A gear motor turns the microscope's objective turret through this pinion. A ball click sets the turret's final place, so the drive must leave the turret free by 3° each way when the motor stops.

Heights are from the plate that the motor hangs under:

- Turret gear: hardened steel, module 1, 104 teeth, from 2.5 to 7.5 mm, its axis 67 mm from the motor's.
- Driver, fixed on the motor's shaft: a 6 mm hub from 2.5 to 7.5 mm. A crossbar on it, 4.5 mm wide and 15.5 mm long with round ends, fills the top 2 mm.
- Plate: flat, with a slot 5.1 mm wide at the shaft. The motor's two M2 screws are countersunk flush in it, 5.5 mm either side of the shaft, with heads 4.5 mm across.

The pinion turns in a 34 mm round recess. It sits above open wafers, with a tray beneath, so it must run without grease and shed little. Motor speed is about 60 rpm. Stalled, the turret sees 0.9 Nm. Build rate: 100 a year.

The centre distance sets the teeth: 2 x 67 - 104 = 30 at module 1. The tips are 32 mm across, inside the 34 mm recess. Acetal runs dry on hardened steel, so no grease is needed above a wafer. The blank is turned and slotted, then hobbed, 5 mm wide like its mate.

**Lost motion.** The pinion is loose on the driver's hub, with a 6.1 mm bore. The crossbar lies in a slot 6.5 mm wide, 1 mm more on each side. Its end arcs are centred 5.5 mm out, so it is free for asin(1 / 5.5) = 10.5°, or 10.5 x 30/104 = 3° of the turret. The click can then draw the turret home.

**Height.** A 10 mm boss, 2.4 mm long, carries the pinion on the plate, with 0.1 mm of play. It runs over the edges of the motor screws' heads, so these must not stand proud. The slot is 2.1 mm deep, so the crossbar passes over its floor and keeps the pinion from climbing.

**Strength.** Stalled, a tooth carries 900 / 52 = 17.3 N. By Lewis that is 17.3 / (5 x 1 x 0.36) = 10 MPa, far below what acetal bears.

CAD program (FreeCAD, mm):

```python
"""Turret pinion. Runs dry, and is loose on its dog, the driver: the motor stops short, and the click draws the turret home.
z = 0 is the underside of the teeth, 2.5 above the plate. RIM_Z, the plate's top, and TURRET_GEAR_Z count from the plate's underside."""

import FreeCAD as App
import Part
from FreeCAD import Vector
from math import acos, cos, degrees, pi, radians, sin, tan


def polar(radius, angle):
    return Vector(radius * cos(radians(angle)), radius * sin(radians(angle)), 0)


def about(width, middle=0):
    return middle - width / 2, middle + width / 2


BACKLASH = 0.08  # modules, off each gear's teeth
RIM_Z = 2.5
TURRET_MODULE = 1
TURRET_PINION = 30
TURRET_GEAR_Z = (5, 10)
DOG_D = 6
DOG_WAY = 6.5
DOG_Z = 3
DOG_RUN = [Vector(0, y, 0) for y in about(11)]


def slot(width, a, b):
    """A round-ended slot, from one centre to another."""
    along = (b - a) * (width / 2 / (b - a).Length)
    side = Vector(-along.y, along.x, 0)
    return Part.Face(Part.Wire([
        Part.LineSegment(a - side, b - side).toShape(),
        Part.Arc(b - side, b + along, b + side).toShape(),
        Part.LineSegment(b + side, a + side).toShape(),
        Part.Arc(a + side, a - along, a - side).toShape(),
    ]))


def gear(module, teeth):
    """A spur gear of 20 degrees pressure angle, with a tooth on +x."""
    pressure, pitch_r, backlash = radians(20), module * teeth / 2, BACKLASH * module
    base, root, tip = pitch_r * cos(pressure), pitch_r - 1.25 * module, pitch_r + module

    def half(r):
        roll = acos(min(base / r, 1))
        return degrees((module * pi / 2 - backlash) / (2 * pitch_r) + tan(pressure) - pressure - tan(roll) + roll)

    flank = [max(base, root), (max(base, root) + tip) / 2, tip]
    edges = []
    for a in (k * 360 / teeth for k in range(teeth)):
        rising = [polar(r, a - half(r)) for r in flank]
        falling = [polar(r, a + half(r)) for r in reversed(flank)]
        if root < base:
            edges.append(Part.LineSegment(polar(root, a - half(root)), rising[0]).toShape())
        edges.append(Part.Arc(*rising).toShape())
        edges.append(Part.LineSegment(rising[-1], falling[0]).toShape())
        edges.append(Part.Arc(*falling).toShape())
        if root < base:
            edges.append(Part.LineSegment(falling[-1], polar(root, a + half(root))).toShape())
        edges.append(Part.LineSegment(polar(root, a + half(root)), polar(root, a + 360 / teeth - half(root))).toShape())
    return Part.Face(Part.Wire(edges))


def rod(d, span):
    return Part.makeCylinder(d / 2, span[1] - span[0], Vector(0, 0, span[0]))


face, sole = TURRET_GEAR_Z[1] - TURRET_GEAR_Z[0], RIM_Z + 0.1 - TURRET_GEAR_Z[0]

part = gear(TURRET_MODULE, TURRET_PINION).extrude(Vector(0, 0, face))
part = part.fuse(rod(10, (sole, 0))).removeSplitter()
part = part.cut(rod(DOG_D + 0.1, (sole, face)))

dog_way = slot(DOG_WAY, *DOG_RUN).extrude(Vector(0, 0, face - (DOG_Z - 0.1)))
dog_way.translate(Vector(0, 0, DOG_Z - 0.1))
part = part.cut(dog_way)

result = part.removeSplitter()
Part.show(result)
```
